A hand knob clamps the elevation of a ball-throwing head. Something between the two clamped faces must stop the head from sinking.

- Moving side: a flat ABS ear 21 mm wide with a round spigot, 13.8 mm across and 0.7 mm high.
- Fixed side: a flat polycarbonate cheek, about 0.82 mm from the ear's face before the knob is tightened. The knob can pull it in until it meets the spigot.
- Load: the head weighs 0.4 kg, 66 mm from the pivot, so 0.26 N m.
- With the knob loosened the head must still turn by hand without dropping freely.
- Dry hall, up to 35 °C, skin grease from hands.
- 10,000 a year.

The head needs 0.26 N m from friction at a small radius, so the faces want a high coefficient. Plastic on plastic would need far more clamping force. Nitrile rubber grips well and stands skin grease. But many nitrile compounds hold a plasticiser that creeps into polycarbonate and cracks it under load, and this cheek is always loaded. "Nitrile" alone is therefore not enough: the ring is cut from nitrile sheet free of plasticiser. The order names that compound, since a general-purpose sheet may not be free of it.

The ring is 21 mm outside, the full width of the ear, with a 14 mm bore that drops over the spigot. Its mean radius is 8.75 mm. At a coefficient of 0.7 the clamp must press with 0.26 / (0.7 · 0.00875) = 42 N, only 0.22 MPa on the ring's 192 mm². That holds for clean faces. Skin grease can bring the coefficient down to about 0.3, and the clamp must then press with 0.26 / (0.3 · 0.00875) = 99 N, or 0.52 MPa, which a hand knob still gives easily.

It is 1 mm thick. The gap is only 0.82 mm, so it presses the cheek outward a little from the start, which gives some drag with the knob loose. Tightening stops at the spigot's 0.7 mm, so the rubber never loses more than 30%.

Flat and plain, it is cut from sheet on a steel-rule die. The model below gives the ring's shape, and its notes name the plasticiser-free compound and the 99 N clamping force for greasy faces.

The part in FreeCAD (millimetres):

```python
"""Friction washer."""

import FreeCAD as App
import Part
from FreeCAD import Vector

# Nitrile sheet free of plasticiser: a plasticiser would crack the polycarbonate cheek.
# The knob must clamp it with 99 N when the faces are greasy.
WASHER = (21, 14, 1)

outside, bore, thickness = WASHER
part = Part.makeCylinder(outside / 2, thickness)
part = part.cut(Part.makeCylinder(bore / 2, thickness))

result = part
Part.show(result)
```
